- Hangs a laser obstacle scanner under the control end of a workshop cart, with a free view of 180 degrees.
- Datum: scan plane z = 0, scanner's middle x = 0, scanner's flat back y = 0, looking toward -y.
- Scanner: 0.3 kg, 60 wide. The body reaches from z = 18 to 68. Below it is the optics hood, 52 across, down to z = -18.
- M5 threads, 8 deep, in its back at x = ±20, z = 28 and 58.
- Above is a steel crossmember whose underside is at z = 190. Its edge is at y = 0 and it runs back to y = 75.
- It may be kicked: take 500 N along y at the hood.
- Dusty halls, painted steel frame. 60 a year.

A kick matters far more than the scanner's weight. At the hood, 500 N acts 190 below the crossmember and bends the root with 95 N m. A plate 60 wide and 10 thick has a section modulus of 1,000 mm3, so it sees 95 MPa, well inside S235. At 5 mm the stress would be 380 MPa and the plate would stay bent, with the scan plane tilted.

So the bracket is a plain rectangle of 60 x 172 x 10, laser-cut, and welded by its top edge under the crossmember. It is as wide as the scanner and ends at z = 18, level with the top of the hood, so it stays out of the scan plane. Four 5.5 holes pass the M5 screws from behind.

The model, in CadQuery:

```python
"""Sensor bracket, drawn lying flat: x is the brief's x, y is its z (up from the scan plane), and the face at z = 10 lies against the scanner's back, the brief's y = 0."""

import cadquery as cq

SIDES = (-1, 1)  # left and right, or lower and upper
HEIGHT = 540
PLATE = 10  # thickness of this bracket, and of the cart's deck
UNDER = HEIGHT - PLATE  # underside of the deck
CROSS_H = 200
CROSS_Z = UNDER - CROSS_H
SENSOR_Z = 140
SENSOR_H = 50
SENSOR_HEAD_H = 36
SENSOR_PITCH, BRACKET_W = (40, 30), 60
CLEAR = {3: 3.4, 4: 4.5, 5: 5.5, 6: 6.6, 8: 9, 10: 11, 12: 13.5, 16: 17.5, 20: 22}
SENSOR_SCREWS = [(s * SENSOR_PITCH[0] / 2, (SENSOR_HEAD_H + SENSOR_H + e * SENSOR_PITCH[1]) / 2) for s in SIDES for e in SIDES]
top = CROSS_Z

screw_holes = cq.Workplane("XY").pushPoints(SENSOR_SCREWS).circle(CLEAR[5] / 2).extrude(PLATE)

bracket = (
    cq.Workplane("XY", origin=(0, SENSOR_HEAD_H / 2, 0))
    .box(BRACKET_W, top - SENSOR_Z - SENSOR_HEAD_H / 2, PLATE, centered=(True, False, False))
    .cut(screw_holes)
)

result = bracket
```
